On the inside of a 1.5 mm sheet-steel door, something must catch the latch's hook and pull the door onto its gasket. The latch axis is horizontal and lies 78.4 mm behind the door's inner face. The hook is a 3 mm plate that turns about it and presses the catch inward, on a face 30 mm from the axis on the door side and 24 mm wide. Measure from the hook's outer face toward the box's end wall: the box's rim begins at 36 mm, and screw heads 8 mm across sit at 15 mm, 82 above and below the axis. A handle cup fills the other side from -1.5 mm on, to 15 mm behind the door. The gasket loads the catch with 110 N, and a tug on the handle may add 150 N. Each year 500 are needed.

The hook is far behind the door, so the keeper is a bracket in the shape of a Z: a foot on the door, a leg down to the hook and a short lip that the hook presses on. It is 3 mm S235, laser cut, bent twice and powder coated with the door.

The lip is 24 mm wide and its loaded face is 30 mm from the latch axis. With 260 N acting 8.5 mm from the leg's middle, the bending stress in the leg is 260 x 8.5 / 36 = 61 MPa, so 3 mm is ample.

The door's sheet is the weaker part. The leg therefore widens from 24 mm to 140 mm at the foot and spreads the pull along the door. The foot ends 70 mm above and below the axis, short of the screw heads at 78. It lies 5.5 to 27 mm from the hook's outer face, between the handle's cup and the rim.

The part in CadQuery (millimetres):

```python
"""Keeper."""

import cadquery as cq

DEPTH = 268
STEEL = 3
DOOR_GAP = 5.4
DOOR_Z = DEPTH + DOOR_GAP
LATCH_Z = 195
KEEPER_UP = 30
KEEPER_W = 24
KEEPER_FOOT = 140

top, lip = DOOR_Z - LATCH_Z - STEEL / 2, KEEPER_UP - STEEL / 2
half = STEEL / 2

# A strip bent along its middle line, with an inside radius of one thickness
keeper = (
    cq.Workplane("XZ")
    .polyline([
        (27, top + half),
        (7 - half, top + half),
        (7 - half, lip + half),
        (-7, lip + half),
        (-7, lip - half),
        (7 + half, lip - half),
        (7 + half, top - half),
        (27, top - half),
    ])
    .close()
    .extrude(KEEPER_FOOT / 2, both=True)
)
for x, z, radius in [
    (7 - half, top + half, 2 * STEEL),
    (7 + half, top - half, STEEL),
    (7 - half, lip + half, STEEL),
    (7 + half, lip - half, 2 * STEEL),
]:
    keeper = (
        keeper.edges("|Y")
        .edges(cq.selectors.NearestToPointSelector((x, 0, z)))
        .fillet(radius)
    )

side = (
    cq.Workplane("YZ")
    .polyline([
        (KEEPER_W / 2, 0),
        (KEEPER_FOOT / 2, 0),
        (KEEPER_FOOT / 2, top - 14),
        (KEEPER_W / 2, lip + 12),
    ])
    .close()
    .extrude(30, both=True)
)

result = keeper.cut(side).cut(side.mirror("XZ"))
```
